- Job: take the drive at the third of four stages in a micro servo and pass it to a steel pinion on the same axis.
- Torque at stall: 90 mN m, reversing.
- Driver: 9 teeth, module 0.3, 20 degrees, profile shift +0.5, axis 6.0 away; reduction 3.44:1.
- Steel pinion: eight teeth, module 0.3, shift +0.55, turned down to stubs 2.7 across with roots at 1.98. Shoulder at z 1.2, measured from the wheel's underside.
- Other gears turn below z -0.25 and above z 1.4; on this wheel's own axis a pinion 2.95 across reaches up to z -0.15. Side walls stand 5.2 from the axis.
- Greased, sealed from water.
- Wanted: 30,000 a year, with little backlash.

The torque at the hub decides this wheel. At stall 90 mN m acts on stubs with a mean radius of about 1.2 mm, some 77 N in all. I would not trust a round hole to hold that by bite alone, so the hole is broached to the shape of the eight stub teeth. Each flank then carries about 10 N on 0.33 mm², or 29 MPa, which is easy for brass. The hole follows the stubs' curved flanks, 0.01 mm tighter on each side, with round ends 2.68 mm across. That makes a 0.02 mm press fit, and the hole clears the stubs' roots by 0.05 mm. Slots with straight sides and flat ends would be too tight: the stubs' flanks bulge, so the bite would grow to about 0.04 mm a side, or 0.08 mm across a tooth, and the flat ends would bite 0.03 mm into the stubs' tips.

Outside, 31 teeth give the 3.44:1. A shift of -0.5 balances the driver and keeps the centres at 6.0 mm. The tip diameter is 9.6 mm, 0.4 mm clear of the walls.

The wheel is turned from bar, hobbed and 1.2 mm thick, up to the shoulder. That leaves 0.2 mm to the gear above. The teeth are cut 0.02 mm thin for backlash.

CAD program (CadQuery, mm):

```python
"""Top wheel."""

import math
import cadquery as cq


class Gear:
    def __init__(self, teeth, shift, thin, tip_d, z0, z1):
        self.teeth, self.shift, self.thin = teeth, shift, thin
        self.tip_d, self.z0, self.z1 = tip_d, z0, z1


play = 0.05
module = 0.3
pressure_angle = 20
backlash = 0.02
top_wheel = Gear(31, -0.5, backlash, 9.6, 15.75, 16.95)
top_pinion = Gear(8, 0.55, 0, 3.25, top_wheel.z0, 19.8)
top_seat_d = 2.7
grip = 0.02


def polar(r, angle):
    return r * math.cos(angle), r * math.sin(angle)


def root_d(gear):
    return module * (gear.teeth - 2.5 + 2 * gear.shift)


def half_tooth(gear, r, thinner=0.0):
    """Half the angle that a tooth spans at radius r."""
    alpha, pitch_r = math.radians(pressure_angle), module * gear.teeth / 2
    beta = math.acos(min(pitch_r * math.cos(alpha) / r, 1))
    thickness = module * (math.pi / 2 + 2 * gear.shift * math.tan(alpha)) - gear.thin - thinner
    return thickness / (2 * pitch_r) + math.tan(alpha) - alpha - math.tan(beta) + beta


def teeth_sketch(gear, thinner=0.0):
    """Involute teeth, the first one on +x."""
    root, tip, step = root_d(gear) / 2, gear.tip_d / 2, 2 * math.pi / gear.teeth
    start = max(root, module * gear.teeth / 2 * math.cos(math.radians(pressure_angle)))
    flank = [(r, half_tooth(gear, r, thinner)) for r in (start, (start + tip) / 2, tip)]
    foot = flank[0][1]
    outline = cq.Workplane("XY").moveTo(*polar(start, -foot))
    for k in range(gear.teeth):
        up, down = ([polar(r, k * step + side * half) for r, half in flank] for side in (-1, 1))
        outline = (
            outline.threePointArc(up[1], up[2])
            .threePointArc(polar(tip, k * step), down[2])
            .threePointArc(down[1], down[0])
            .lineTo(*polar(root, k * step + foot))
            .threePointArc(polar(root, (k + 0.5) * step), polar(root, (k + 1) * step - foot))
            .lineTo(*polar(start, (k + 1) * step - foot))
        )
    return outline.close()


def seat(pinion, seat_d, height):
    """The toothed hole that grips a pinion's stub teeth: it follows their curved flanks and round tips."""
    return (
        teeth_sketch(pinion, thinner=grip)
        .extrude(height)
        .union(cq.Workplane("XY").circle(root_d(pinion) / 2 + play).extrude(height))  # clears the stubs' roots
        .intersect(cq.Workplane("XY").circle((seat_d - grip) / 2).extrude(height))
    )


height = top_wheel.z1 - top_wheel.z0

result = teeth_sketch(top_wheel).extrude(height).cut(seat(top_pinion, top_seat_d, height))
```
